The last pinion of a steering servo drives its output gear and carries the wheel that turns it. Datum: the outer face of that wheel, on the common axis.

- Wheel: bore 4.5 mm, 2.4 mm thick, from z = 0 to 2.4, fixed to this part; it brings in 0.79 N m at stall.
- Output gear: 33 teeth, module 0.5, 20 degrees, profile shift -0.4, axis 11 mm away, teeth from z = 2.8 to 6.8. The ratio is 3:1 and the tooth force 262 N at stall.
- Fixed axle: hardened pin, 2.49 mm across, right through. The two meshes together press the pinion on it with about 375 N. Running play 0.01 mm, since it shows at the steering.
- The space ends at z = 6.85.
- Up to 275 rpm, greased, reversing, with shocks.
- 20,000 a year.

Eleven teeth give the 3:1. The profile is shifted out by 0.4 against undercut, which also thickens the roots.

The tooth force over the mating face is 262 / (4 x 0.5) = 131 MPa before the form factor, so the pinion is 16MnCr5, hobbed and case-hardened. Between tooth root and bore 1.1 mm of metal remains.

Pinion and wheel are separate because a hob cutting these teeth would run into a wheel beside them. The spigot for the wheel is 4.53 mm across, just under the 4.65 mm root circle. The hob runs out over it freely, and the ends of the teeth form a shoulder for the wheel. It is ground 0.03 mm larger than the wheel's bore to carry the torque by friction.

The bore runs the full 6.8 mm, so the pin sees 375 / (2.5 x 6.8) = 22 MPa. It is reamed, then lapped to 2.5 mm after hardening and pressing, and countersunk at both ends.

The part in CadQuery (millimetres):

```python
"""Third pinion."""

from math import acos, cos, pi, radians, sin, tan
import cadquery as cq

BASE_H, MIDDLE_H, COVER_H = 5, 22.3, 17.5
GLAND_H = 0.45
SEAM_GAP = 0.15
SEAT_H = 0.4
RING_ROOM_H = 1.1
DECK_H = 2.6
TOWER_CAP_H = 7.3
STAGES = [(0.3, 10, 44), (0.3, 13, 47), (0.4, 10, 35), (0.5, 11, 33)]  # module, pinion, wheel, from the motor on
WHEEL_FACE = [1, 1.4, 2.4, 4]
WHEEL_BORE, WHEEL_PRESS = [3.3, 3.2, 4.5], [0.025, 0.025, 0.03]  # bores H6, spigots h6 and so much larger
PRESSURE_ANGLE, SHIFT = 20, 0.4
BACKLASH = {0.3: 0.05, 0.4: 0.03, 0.5: 0.06}  # of a mesh by its module, half off each gear, before hardening and the output gear's plating
GEAR_GAP, END_PLAY, RUN_GAP, GEAR_CHAMFER = 0.3, 0.1, 0.05, 0.1
STACK_GAP = 0.5  # between gears that pass over each other; their end play takes half of it at most
CENTRE_BORE = 2.5
TOWER_BORE = 2
FIRST_BORE = 2.55  # gear 1 runs free as reamed: it is the fastest, and its play hardly reaches the horn
PIN_COLLAR_T = 0.4
BEARING_W = 3
LIP_T = 0.6  # cover over the O-ring
MIDDLE_Z = BASE_H + SEAM_GAP
DECK_Z = MIDDLE_Z + MIDDLE_H - SEAT_H
COVER_Z = DECK_Z + GLAND_H
RING_ROOM_Z = COVER_Z + COVER_H - LIP_T - RING_ROOM_H
UPPER_BEARING_Z = RING_ROOM_Z - BEARING_W
GEAR_TOP = UPPER_BEARING_Z - GEAR_GAP - RUN_GAP
WHEEL_1_Z = DECK_Z + DECK_H + END_PLAY
WHEEL_2_Z = WHEEL_1_Z + WHEEL_FACE[0] + STACK_GAP
WHEEL_3_Z = GEAR_TOP - WHEEL_FACE[2]
HAT_TOP = WHEEL_3_Z - STACK_GAP
PINION_2_Z = DECK_Z + TOWER_CAP_H + PIN_COLLAR_T + END_PLAY
PINION_3_Z = WHEEL_2_Z + WHEEL_FACE[1] + STACK_GAP
PINION_BORES = [FIRST_BORE, TOWER_BORE, CENTRE_BORE]
PINION_LENGTHS = [(WHEEL_FACE[0], PINION_3_Z - RUN_GAP - WHEEL_1_Z - WHEEL_FACE[0]),
                  (HAT_TOP - PINION_2_Z, GEAR_TOP - HAT_TOP),
                  (WHEEL_FACE[2], WHEEL_3_Z - PINION_3_Z)]  # spigot, teeth


def tip_diameter(module, teeth, shift):
    return module * (teeth + 2 + 2 * shift)


def toothing(module, teeth, shift, face):
    """Involute teeth, 2.25 modules deep, one of them on +x."""
    pitch_r, tip_r = module * teeth / 2, tip_diameter(module, teeth, shift) / 2
    base_r, root_r = pitch_r * cos(radians(PRESSURE_ANGLE)), tip_r - 2.25 * module
    thickness = module * (pi / 2 + 2 * shift * tan(radians(PRESSURE_ANGLE))) - BACKLASH[module] / 2
    foot_r = root_r + 0.3 * module

    def involute(r):
        return tan(acos(base_r / r)) - acos(base_r / r)

    def flank(r, side):
        half_gap = pi / teeth - thickness / (2 * pitch_r) - involute(pitch_r) + involute(max(r, base_r))
        return r * cos(half_gap), side * r * sin(half_gap)

    radii = [foot_r + (tip_r + 0.1 * module - foot_r) * share for share in (0, 0.15, 0.35, 0.65, 1)]
    gap = (
        cq.Workplane("XY")
        .spline([flank(r, -1) for r in radii])
        .lineTo(tip_r + module, 0)
        .lineTo(*flank(radii[-1], 1))
        .spline([flank(r, 1) for r in reversed(radii[:-1])], includeCurrent=True)
        .threePointArc((root_r, 0), flank(foot_r, -1))
        .close()
        .extrude(face)
        .val()
    )
    gaps = cq.Workplane("XY").polarArray(0, 0, 360, teeth).eachpoint(lambda loc: gap.moved(loc))
    return (
        cq.Workplane("XY")
        .circle(tip_r)
        .extrude(face)
        .cut(gaps)
        .rotate((0, 0, 0), (0, 0, 1), 180 / teeth)
    )


gear = 2

module, teeth, _ = STAGES[gear + 1]
spigot, face = PINION_LENGTHS[gear]
bore = PINION_BORES[gear]

result = (
    cq.Workplane("XY")
    .circle((WHEEL_BORE[gear] + WHEEL_PRESS[gear]) / 2)
    .extrude(spigot)
    .faces("<Z")
    .edges()
    .chamfer(GEAR_CHAMFER)
    .union(toothing(module, teeth, SHIFT, face).translate((0, 0, spigot)))
    .faces(">Z")
    .workplane()
    .cskHole(bore, bore + 2 * GEAR_CHAMFER, 90)
    .faces("<Z")
    .workplane()
    .cskHole(bore, bore + 2 * GEAR_CHAMFER, 90)
)
```
